Over a floor robot's right drive wheel, this part keeps dust out of the body, holds the wheel's swinging arm in its bearings and limits the swing; 60,000 a year. In mm from the robot's centre on the floor (x as a distance to the right, which is the minus side; y rearward, z up), the well spans x 87.7–126, y −64.7–34.8, with chassis bosses at (80.5, −19), (132.3, −37) and (100, 41.2), tops z 32, the first and last with 4.4 pilots 1.2 high; the arm turns at y −49.4, z 32 on journals of 27.8 inboard and 8 outboard, under a shell at z 70.7, from which a rim hangs to z 68.7 round the spring's run (x 112.6–122.4, y −55.4–34.9). The wheel, 64 across, fills x 91.5–108.5 about an axle at y 1, z 32. The arm's top, z 45.8 at y 0, pushes up with 19 N; its horn (29 long, end radius 4, x 109.5–112) must stop after swinging 15° rearward; a 6 mm spring, hooked on last, pulls 8 N from y 27, x 117.5, z 61; a lift switch screws on at x 99.7 ± 3.25, y −34.5, z 61.8.

A hood with 1.8 mm walls and a 2 mm roof at z 68.5 covers the well. It is moulded in ABS, with every feature open upward or downward. Half-round notches, 0.3 mm larger than the journals, close the bearings from above.

The slot for the lift switch's lead leaves the inboard wall open from z 32 to 61, 4.3 mm wide at the top and 7.3 mm at the foot, which by itself would let dust into the body. Foam tape, 10 × 31 mm, closes it: it is stuck over the slot and the lead, on the body side, before the cover is fitted. Set flush with the cover's foot, it laps the wall by 1.3 mm on each side there and by 2 mm above the slot.

Two ribs under the roof set the swing. One ends at z 45.8 and takes the 19 N on about 1.5 × 2.4 mm, 5.3 MPa. The other begins at y −37.9, where the horn's end arrives after 15°.

A window 9.8 mm wide lies over the spring's whole run, so the spring can be hooked on after the cover is screwed down; the shell's rim, 0.2 mm above the roof, then shuts the window. Its 4.4 mm post stands in a trough at z 56.8; 8 N at 4.2 mm bends it with about 4 MPa. The post is cored for a 2.2 mm screw, whose 9 mm washer keeps the hook on.

Three lugs, 3.2 mm thick, take the chassis screws, and two of them have 4.5 mm sockets for the pilots.

The part in CadQuery (millimetres):

```python
"""Right wheel cover."""

import math
import cadquery as cq

WALL = 2.2
THIN = 1.6
DEEP_DRAFT = 0.6
COVE = WALL / 2
THIN_COVE = THIN / 2
SHUT_OFF = 3  # the lean of edges along which a mould's halves shut on each other
PILOT = {2: 1.6, 2.2: 1.8, 2.6: 2.1}  # holes for thread-forming screws
CLEAR = {2: 2.2, 2.2: 2.5, 2.5: 2.8, 2.6: 3.0, 3: 3.3}
BOSS = {2: 4.4, 2.2: 4.8, 2.6: 5.6}
SPLIT = 32  # top of the wheel wells and of the low bosses
MODULE = 0.5
PINION_TEETH = 13
IDLER_TEETH = 35
STEP_TEETH = 41
OUTPUT_MODULE = 0.7
OUTPUT_TEETH = 11
WHEEL_TEETH = 32
STAGE = MODULE * (PINION_TEETH + IDLER_TEETH) / 2
AXLE_Y = 1
CASE_X = 109.5
CASE_R = 13.8
WHEEL_STAGES = [STAGE, STAGE, MODULE * (PINION_TEETH + STEP_TEETH) / 2, OUTPUT_MODULE * (OUTPUT_TEETH + WHEEL_TEETH) / 2]
AXIS_RISE = [0, 2.7, -2.7, 0.9, 0]  # motor, three pins and wheel, above the arm's middle line
ARM = sum(math.sqrt(stage**2 - (b - a) ** 2) for stage, a, b in zip(WHEEL_STAGES, AXIS_RISE, AXIS_RISE[1:]))
PIVOT_Y, DROOP = AXLE_Y - ARM, 15
JOURNAL_D = 27.8
TRUNNION_D = 8
HORN = 29
HORN_R = 4
WELL_X, WELL_Y, HOOD_WALL, HOOD_TOP = (87.7, 126), (-64.7, 34.8), 1.8, 68.5
HOOD_SCREWS, HOOD_LUG, HOOD_PILOT = [(80.5, -19), (132.3, -37), (100, 41.2)], (7.4, 3.2), (4.4, 1.2)
SPRING_X, SPRING_POST_Y, SPRING_POST_D, WHEEL_SPRING_D = 117.5, 27, 4.4, 6
LIFT_SWITCH_AT = (99.7, -33, 56)
SWITCH = (12.8, 6.5, 5.8)
SWITCH_HOLES = (6.5, 1.5)


def tan(angle):
    return math.tan(math.radians(angle))


# Each plan is a function that gives its sketch, grown all round by that much
def disc(x, y, d):
    return lambda by: cq.Sketch().circle(d / 2 + by).moved(cq.Location((x, y, 0)))


def rect(x0, x1, y0, y1, r=0):
    def plan(by):
        sketch = cq.Sketch().rect(x1 - x0 + 2 * by, y1 - y0 + 2 * by)
        if r:
            sketch = sketch.vertices().fillet(r + by).reset()
        return sketch.moved(cq.Location(((x0 + x1) / 2, (y0 + y1) / 2, 0)))

    return plan


def lug(a, b, d):
    """A tongue from a to b, round about b."""
    run, rise = b[0] - a[0], b[1] - a[1]
    middle = cq.Location(((a[0] + b[0]) / 2, (a[1] + b[1]) / 2, 0))
    angle = math.degrees(math.atan2(rise, run))
    return lambda by: cq.Sketch().slot(math.hypot(run, rise), d + 2 * by, angle).moved(middle)


def hood(by):
    (x0, x1), (y0, y1) = WELL_X, WELL_Y
    return (
        cq.Sketch()
        .rect(x1 - x0 + 2 * by, y1 - y0 + 2 * by)
        .vertices(">X and <Y")
        .fillet(4 + by)
        .reset()
        .vertices("<X or >Y")
        .fillet(2 + by)
        .reset()
        .moved(cq.Location(((x0 + x1) / 2, (y0 + y1) / 2, 0)))
    )


def draw(plan, z0, z1, draft=DEEP_DRAFT, grow=0, at=None):
    """A plan drawn from z0 to z1, narrowing by the draft on the way; it has its own size at z0, or at `at`."""
    lean = tan(draft) * math.copysign(1, z1 - z0)
    ends = [plan(grow - lean * (z - (z0 if at is None else at))).moved(cq.Location((0, 0, z))) for z in (z0, z1)]
    return cq.Workplane("XY").placeSketch(*ends).loft(ruled=True)


def pilot(x, y, screw, z0, z1):
    """Cored hole for a thread-forming screw that enters at z0."""
    return draw(disc(x, y, PILOT[screw]), z0, z1, at=z0 + math.copysign(2, z1 - z0))


LIFT_SCREWS = [(LIFT_SWITCH_AT[0] + way * SWITCH_HOLES[0] / 2, LIFT_SWITCH_AT[1] - SWITCH_HOLES[1]) for way in (1, -1)]
SPRING_Z = SPLIT + HORN
SHELF_Z, SHELF_Y, SPRING_POST_TOP = SPRING_Z - 4.2, -20, SPRING_Z + 3.2
SPRING_WINDOW = rect(SPRING_X - 4.9, SPRING_X + 4.9, PIVOT_Y - 6, WELL_Y[1] + 0.1, 2)

ceiling, (x0, x1), (y0, y1) = HOOD_TOP - 2, WELL_X, WELL_Y
stop = PIVOT_Y + HORN * math.sin(math.radians(DROOP)) + HORN_R

cover = draw(hood, SPLIT, HOOD_TOP, grow=HOOD_WALL)
roots = [(x0, HOOD_SCREWS[0][1]), (x1, HOOD_SCREWS[1][1]), (HOOD_SCREWS[2][0], y1)]
for root, spot in zip(roots, HOOD_SCREWS):
    cover = cover.union(draw(lug(root, spot, HOOD_LUG[0]), SPLIT, SPLIT + HOOD_LUG[1]))
cover = cover.cut(draw(hood, SPLIT, ceiling))

# Coves round the ceiling and where the lugs meet the walls
lug_roots = cq.selectors.BoxSelector((x0 - 2, y0 - 2, SPLIT + 1), (x1 + 2, y1 + 2, SPLIT + HOOD_LUG[1] + 0.5))
ceiling_rim = cq.selectors.BoxSelector((x0 - 2, y0 - 2, ceiling - 0.1), (x1 + 2, y1 + 2, ceiling + 0.1))
cover = cover.edges(lug_roots + ceiling_rim).fillet(COVE)

# Upper halves of the two bearings, and a slot for the lift switch's lead, which foam tape closes
for x, d in ((x0 - 4, JOURNAL_D + 0.3), (x1 - 1, TRUNNION_D + 0.3)):
    cover = cover.cut(cq.Workplane("YZ").workplane(offset=x).moveTo(PIVOT_Y, SPLIT).circle(d / 2).extrude(5))
lead = rect(x0 - 4, x0 + 2, LIFT_SWITCH_AT[1] + 1.3, LIFT_SWITCH_AT[1] + 5.6)
cover = cover.cut(draw(lead, SPLIT - 1, SPRING_Z, SHUT_OFF, at=SPRING_Z))

# One rib stops the horn when the wheel hangs; the other carries the robot on the gearcase
cover = cover.union(draw(rect(CASE_X + 0.6, CASE_X + 2.4, stop, y1 + 0.3), ceiling + 0.5, SPRING_Z - 5, at=SPRING_Z - 1))
rib_at_ceiling = cq.selectors.BoxSelector((CASE_X + 0.4, stop - 1, ceiling - 0.5), (CASE_X + 2.6, y1 + 0.2, ceiling + 0.1))
rib_at_wall = cq.selectors.BoxSelector((CASE_X + 0.4, y1 - 1.8, SPRING_Z - 5.1), (CASE_X + 2.6, y1 + 0.2, ceiling + 0.1))
cover = cover.edges(rib_at_ceiling + rib_at_wall).fillet(THIN_COVE)
cover = cover.union(
    draw(rect(CASE_X + 0.6, CASE_X + 2.4, AXLE_Y - 2.5, AXLE_Y + 9), ceiling + 0.5, SPLIT + CASE_R, at=SPRING_Z - 1)
)

# Bosses for the lift switch
boss_end = LIFT_SWITCH_AT[2] + SWITCH[2]
for x, y in LIFT_SCREWS:
    cover = cover.union(draw(disc(x, y, BOSS[2]), ceiling + 0.5, boss_end, at=boss_end))
    cover = cover.cut(pilot(x, y, 2, boss_end, boss_end + 5.4))

# The spring lies in a trough under the window
cover = cover.union(
    draw(rect(CASE_X + 1.5, 2 * SPRING_X - CASE_X - 1.5, SHELF_Y, y1 + 0.3), ceiling + 0.5, SHELF_Z - 2)
)
cover = cover.cut(draw(SPRING_WINDOW, HOOD_TOP, SHELF_Z, SHUT_OFF).faces("<Z").edges().fillet(THIN_COVE))
cover = cover.union(
    draw(disc(SPRING_X, SPRING_POST_Y, SPRING_POST_D), SHELF_Z, SPRING_POST_TOP, at=SPRING_Z - WHEEL_SPRING_D / 2)
)
cover = cover.cut(pilot(SPRING_X, SPRING_POST_Y, 2.2, SPRING_POST_TOP, SHELF_Z + 0.4))

screws = cq.Workplane("XY", origin=(0, 0, SPLIT))
cover = cover.cut(screws.pushPoints(HOOD_SCREWS).circle(CLEAR[2.6] / 2).extrude(HOOD_LUG[1]))
cover = cover.cut(screws.pushPoints(HOOD_SCREWS[::2]).circle((HOOD_PILOT[0] + 0.1) / 2).extrude(HOOD_PILOT[1] + 0.2))

result = cover.mirror("YZ")
```
